We need 400 a year of this wall; two stand opposite each other in a wooden bottle box. The box's core is 217 mm square outside, 191 mm inside and 186 mm high. A 1.5 mm show face covers the wall's outside and meets its neighbours on the box's edges. Heights count from the lower edge. The floor's tongue, 4.3 mm thick with its top at 9 mm, reaches 4.9 mm past the inner face. At mid-length a 5 mm partition reaches 2.9 mm in, from 17 to 121 mm. The front and back walls are mitred over their outer 4.5 mm; behind that, a square step 8.6 mm wide takes this wall's end. A lift puts about 68 N on this wall through the floor. Rooms are heated, with dry winters.

The show face hides the outside, so plain mahogany will do, 13 mm thick to fill the space between core and inside. The board is pressed on its show face first and both are routed together, which brings the joint out exactly on the box's edge.

Each end is mitred for 4.5 mm, then cut square. The square end butts into the neighbour's step, so the corner cannot slide when it is clamped, as a full mitre does.

The floor's groove is 4.5 mm high and 5 mm deep, which leaves 8 mm of wood behind it. It runs out at both ends, where the neighbours cover it, so the cutter passes straight through. The partition's housing is 5.2 mm wide, 3 mm deep and 113 mm long, with the cutter's round ends. It is longer than the partition's tenon, so nothing needs squaring by hand.

The model, in CadQuery:

```python
"""Body side: x along the grain, z inward from the show face's glue line.

y points up from the wall's upper edge; the lower edge, where the brief's heights start, is at y = -186.
"""

import cadquery as cq

WIDTH = 220
BODY_H = 186
VENEER = 1.5
WALL, MITRE = 13, 4.5  # core boards and their rebated mitres
BOTTOM_T, TONGUE, GROOVE = 9, 4.5, 5
DIVIDER_T, DIVIDER_H, HOUSING, SHOULDER = 5, 120, 3, 8
FIT = 0.1  # glue line
CORE = WIDTH - 2 * VENEER
HOUSING_Y, HOUSING_L = BOTTOM_T + DIVIDER_H / 2 - BODY_H, DIVIDER_H - SHOULDER + 1


def board(height, shoulder):
    """A wall with a mitred lip at each end and a square shoulder behind it."""
    end = CORE / 2
    half = [(end, 0), (end - MITRE, MITRE), *([(end - shoulder, MITRE)] if shoulder > MITRE else []), (end - shoulder, WALL)]
    return (
        cq.Workplane("XZ")
        .polyline(half + [(-x, z) for x, z in reversed(half)])
        .close()
        .extrude(height)
    )


shoulder = MITRE

wall = (
    board(BODY_H, shoulder)
    # groove for the bottom
    .copyWorkplane(cq.Workplane("XY", origin=(0, BOTTOM_T - BODY_H - TONGUE / 2, WALL)))
    .rect(CORE, TONGUE)
    .cutBlind(-GROOVE)
    # housing for a divider
    .copyWorkplane(cq.Workplane("XY", origin=(0, HOUSING_Y, WALL)))
    .slot2D(HOUSING_L, DIVIDER_T + 2 * FIT, 90)
    .cutBlind(-HOUSING)
)

result = wall
```
